Two swivel casters at the rear of a cleaning robot share this cross-beam, which rocks 3° each way so that the drive wheels stay on the floor. From the beam's middle, with z = 0 on the casters' top plates, the casters sit at y ±180, each with M8 holes 60 mm apart in x and 80 mm in y. The rocking axis runs along x at z 25: a 12 mm pin through a fixed block that is 87.2 mm long over its bushes. Rubber buffers, 30 mm across, end at y ±100, z 11, and the frame above starts at z 51 and reaches out to y ±163. Side covers stand at y ±238. Each caster pushes up with 440 N, and with twice that on floor steps. An earthing strap hangs from an M5 screw at x -22. We build 100 robots a year.

The beam needs a flat seat for the casters and two walls for the pin, which is a channel. I fold it from 5 mm S235 as a U that opens upwards, 98 mm wide, 40 high and 460 long. Inside it is 88 mm, so the pivot block fits with 0.8 mm of play.

The weakest section is at the pin holes. There 880 N × 180 mm = 158 N m meets a section modulus of about 2,800 mm³, which gives 56 MPa.

The buffers stand inside the channel and touch its floor after 6 mm, which is 3° at their outer edge. At that tilt the walls still clear the frame by 2.5 mm. The caster holes are drilled after folding, and both pin holes are reamed in line, because a fold would not hold them true to each other. The M5 thread is cut straight into the 5 mm floor.

The model, in FreeCAD:

```python
"""Caster beam."""

import math

import FreeCAD as App
import Part
from FreeCAD import Vector

EDGE_BREAK, BLANK_R = 0.3, 0.8  # on the cut edges and corners of the panels that a hand meets
CLEAR = {3: 3.4, 4: 4.5, 5: 5.5, 6: 6.6, 8: 9}  # ISO 273, medium
CASTER_X = 612
CASTER_Y = 180
CASTER_H = 102
CASTER_HOLES = (60, 80)  # caster plate standard, M8
BEAM_W, BEAM_H, BEAM_L, BEAM_T, PIVOT_Z, PIVOT_D = 98, 40, 460, 5, 127, 12
STRAP_X = 590
SIDES = (-1, 1)


def grid(dx, dy, x=0, y=0):
    """The four corners of a hole pattern."""
    return [Vector(x + i * dx / 2, y + k * dy / 2, 0) for i in SIDES for k in SIDES]


def channel_side(x, z, r):
    """One side of the channel's section: walls at -x and x, floor at z, bends of radius r."""
    y = -BEAM_L / 2
    m = r * (1 - math.sqrt(0.5))
    a, b = Vector(-x, y, BEAM_H), Vector(-x, y, z + r)
    c, d = Vector(-x + r, y, z), Vector(x - r, y, z)
    e, f = Vector(x, y, z + r), Vector(x, y, BEAM_H)
    return [
        Part.LineSegment(a, b).toShape(),
        Part.Arc(b, Vector(-x + m, y, z + m), c).toShape(),
        Part.LineSegment(c, d).toShape(),
        Part.Arc(d, Vector(x - m, y, z + m), e).toShape(),
        Part.LineSegment(e, f).toShape(),
    ]


def holes(piece, axis, spots, d, reach=10):
    """Round holes in the piece, reach to each side of the spots along axis."""
    return piece.cut([Part.makeCylinder(d / 2, 2 * reach, p - axis * reach, axis) for p in spots])


half = BEAM_W / 2
outside = channel_side(half, 0, 2 * BEAM_T)
inside = channel_side(half - BEAM_T, BEAM_T, BEAM_T)
left_rim, right_rim = [
    Part.LineSegment(Vector(s * half, -BEAM_L / 2, BEAM_H), Vector(s * (half - BEAM_T), -BEAM_L / 2, BEAM_H)).toShape()
    for s in SIDES
]
section = Part.Face(Part.Wire(outside + [right_rim] + inside[::-1] + [left_rim]))
beam = section.extrude(Vector(0, BEAM_L, 0))

beam = holes(beam, Vector(0, 0, 1), [p for s in SIDES for p in grid(*CASTER_HOLES, 0, s * CASTER_Y)], CLEAR[8])
beam = holes(beam, Vector(1, 0, 0), [Vector(0, 0, PIVOT_Z - CASTER_H)], PIVOT_D, BEAM_W)
beam = holes(beam, Vector(0, 0, 1), [Vector(STRAP_X - CASTER_X, 0, 0)], 5)

# Rounds the blank's corners
corners = [
    e for e in beam.Edges
    if abs(e.CenterOfMass.z - BEAM_H) < 0.01 and abs(abs(e.CenterOfMass.y) - BEAM_L / 2) < 0.01
]
beam = beam.makeFillet(BLANK_R, corners)

# Chamfers both rims of the cut outline; holes for screws stay square
outline = [
    e for e in beam.Edges
    if (abs(e.CenterOfMass.y) > BEAM_L / 2 - BLANK_R - 0.01 or e.CenterOfMass.z > BEAM_H - BLANK_R - 0.01)
    and abs(e.Length - BEAM_T) > 0.01
]
beam = beam.makeChamfer(EDGE_BREAK, outline)

result = beam
Part.show(result)
```
